- Job: carry one long edge of a solar panel on a buoy and keep the panel from sliding sideways.
- Datum: the rail's underside, its outer face (65 mm from the panel's centreline) and mid-length.
- The panel is 301 x 126 mm. It rests on a foam pad, 200 x 12 mm, whose middle is 10 mm from the outer face. The panel's underside is 4.35 mm above datum.
- A clamping rail comes down on the panel from above, to 8.6 mm over datum.
- Brackets below hold the rail 115 mm to each side of the middle, and end bars join it 145.5 mm to each side. All use 3 mm rivets, 9 mm from the outer face.
- Load: up to 100 N downward, through the pad.
- Sun and lake water. 80 a year.

A floor for the pad and a wall for the panel's edge make an angle section, so the rail is aluminium angle, sawn to 302 mm and drilled in a jig. Its legs are first trimmed from stock 20 x 10 x 1.5 mm angle, as 18 x 8 mm is not a common size.

The flat is 18 mm wide, which takes the pad and the rivets. The upright is 8 mm high. It covers most of the panel's edge with 0.5 mm of play, and ends 0.6 mm under the clamping rail, so that the clamp bears on the panel and not on this rail.

With 1.5 mm of wall the section has 24.9 mm³ against bending about a level axis. But an angle with unequal legs also bows outward under a downward load, and nothing holds it between the brackets, which leaves 21.0 mm³. If the pad spreads 100 N evenly over 200 mm, the moment between the brackets is 3,250 N mm, or 155 MPa, against about 170 MPa at yield for 6063-T6. The same force at one point would give 274 MPa and bend the rail, so this case needs a test.

Four 3.1 mm holes take the rivets.

The part in build123d (millimetres):

```python
"""Lower rail."""

from build123d import *

PANEL_L = 302
RAIL_FLAT = 18
RAIL_H = 8
RAIL_T = 1.5
CLIP_X = 115
RIVET_HOLE = 3.1
RIVET_IN = 9
CORNER_IN = 5.5


def section(points, plane=Plane.XZ):
    """A closed outline. A point with a third number is reached by an arc of that radius, anticlockwise if positive."""
    with BuildSketch(plane) as sketch:
        with BuildLine():
            for a, b in zip(points, points[1:] + points[:1]):
                if len(b) == 3:
                    RadiusArc(a[:2], b[:2], -b[2])
                else:
                    Line(a[:2], b)
        make_face()
    return sketch.sketch


def angle_bar(length, flat, high, wall):
    """Aluminium angle along X with its heel on the axis."""
    with BuildPart() as bar:
        extrude(section([(0, 0), (flat, 0), (flat, wall), (wall, wall), (wall, high), (0, high)], Plane.YZ), amount=length / 2, both=True)
    return bar.part


LOWER_RAIL_HOLES = [(side * x, RIVET_IN) for side in (-1, 1) for x in (CLIP_X, PANEL_L / 2 - CORNER_IN)]

with BuildPart() as rail:
    add(angle_bar(PANEL_L, RAIL_FLAT, RAIL_H, RAIL_T))
    with Locations(*LOWER_RAIL_HOLES):
        Hole(RIVET_HOLE / 2)

result = rail.part
```
